A small self-driving robot has a D-shaped base. This panel closes its flat back and both rear corners. Datum: middle of the floor plate's back edge, at its underside; x across, y forward, z up.

- The floor plate is 4 mm steel, 406.6 mm wide, with rear corners of 18.3 mm radius. The panel stands round it and stays on it for good.
- The base's lid rests at z = 120.
- A removable front shell, 410 mm wide outside, ends at y = 38.8. Leave a slit of about 0.5 mm.
- A battery 114 mm wide and 105 mm high slides out backward on the floor plate.
- Its door is held by M4 screws at x = ±74, z = 20 and 100, and is opened often.
- A 12 mm panel switch sits at z = 94, 135 mm to the left seen from behind.
- Hands touch the edges.
- 100 a year.

The panel has to follow the floor plate, carry a door and let a battery through. Since it stays on a steel plate, I make it of 1.5 mm DC01 and weld it on. It is cut flat by laser and rolled at two corners to 20 mm outside radius, which leaves 0.2 mm to the plate for the weld.

The battery opening is 130 mm wide and runs from the lower edge up to z = 112. With no sill, the battery slides straight off the floor plate, with 8 mm free on each side and 3 mm above. A strip 8 mm high stays over the opening and keeps both halves in one piece.

The sheet would hold only two turns of an M4 thread, too few for a door that is opened often. The four holes are therefore 5.4 mm, for clinch nuts. The switch gets a 12.3 mm hole. Cut edges are brushed 0.3 mm before coating.

The part in FreeCAD (millimetres):

```python
"""Rear panel. The brief's datum lies at (0, 213.3, 0) here; x points left seen from behind, y backward, z up. The heights in the constants count from the ground, 26 below the floor plate's underside."""

import math
import FreeCAD as App
import Part
from FreeCAD import Vector

BASE_R, BASE_BACK, BASE_CORNER, SHEET = 205, 215, 20, 1.5
EDGE_BREAK = 0.3  # brushed on the cut edges that a hand meets
FLOOR_Z = 26
LID_Z = 146
SEAM_Y = 175
DOOR_GAP = 130
DOOR_GAP_TOP = 138
DOOR_Z = (FLOOR_Z + LID_Z) / 2
DOOR_SCREWS = [(x, DOOR_Z + z) for x in (-74, 74) for z in (-40, 40)]
SWITCH_AT = (135, 120)  # main switch
BUTTON_THREAD = 12
BACK = Vector(0, 1, 0)


def bore(part, places, d):
    """Holes through the back sheet at the pairs x, z."""
    holes = [Part.makeCylinder(d / 2, SHEET + 2, Vector(x, BASE_BACK + 1, z), -BACK) for x, z in places]
    return part.cut(holes)


def cut_edges(part):
    """The square edges where a sheet's cuts meet its two faces; the short ones across its thickness are left out."""
    found = []
    for edge in part.Edges:
        # full-height edges behind the seam are the smooth ends of the corner bends
        bend = edge.BoundBox.ZLength > LID_Z - FLOOR_Z - 1 and edge.CenterOfMass.y > SEAM_Y + 1
        if edge.Length > 3 * SHEET and not bend:
            found.append(edge)
    return found


def base_plan(grow=0):
    """The outline of the base behind the seam, from +x round to -x."""
    r, back, corner = BASE_R + grow, BASE_BACK + grow, BASE_CORNER + grow
    k = corner * (1 - math.sqrt(0.5))
    return [
        Part.LineSegment(Vector(r, SEAM_Y, 0), Vector(r, back - corner, 0)).toShape(),
        Part.Arc(Vector(r, back - corner, 0), Vector(r - k, back - k, 0), Vector(r - corner, back, 0)).toShape(),
        Part.LineSegment(Vector(r - corner, back, 0), Vector(corner - r, back, 0)).toShape(),
        Part.Arc(Vector(corner - r, back, 0), Vector(k - r, back - k, 0), Vector(-r, back - corner, 0)).toShape(),
        Part.LineSegment(Vector(-r, back - corner, 0), Vector(-r, SEAM_Y, 0)).toShape(),
    ]


CLINCH_HOLE = 5.4

left_end, right_end = [
    Part.LineSegment(Vector(s * BASE_R, SEAM_Y, 0), Vector(s * (BASE_R - SHEET), SEAM_Y, 0)).toShape()
    for s in (-1, 1)
]
profile = Part.Wire(base_plan() + [left_end] + base_plan(-SHEET)[::-1] + [right_end])
panel = Part.Face(profile).extrude(Vector(0, 0, LID_Z - FLOOR_Z))
# the door gap is open at the bottom
panel = panel.cut(Part.makeBox(DOOR_GAP, 10, DOOR_GAP_TOP - FLOOR_Z + 1, Vector(-DOOR_GAP / 2, BASE_BACK - 5, -1)))
panel = panel.makeChamfer(EDGE_BREAK, cut_edges(panel))
panel = bore(panel, [(x, z - FLOOR_Z) for x, z in DOOR_SCREWS], CLINCH_HOLE)
panel = bore(panel, [(SWITCH_AT[0], SWITCH_AT[1] - FLOOR_Z)], BUTTON_THREAD + 0.3)

result = panel
Part.show(result)
```
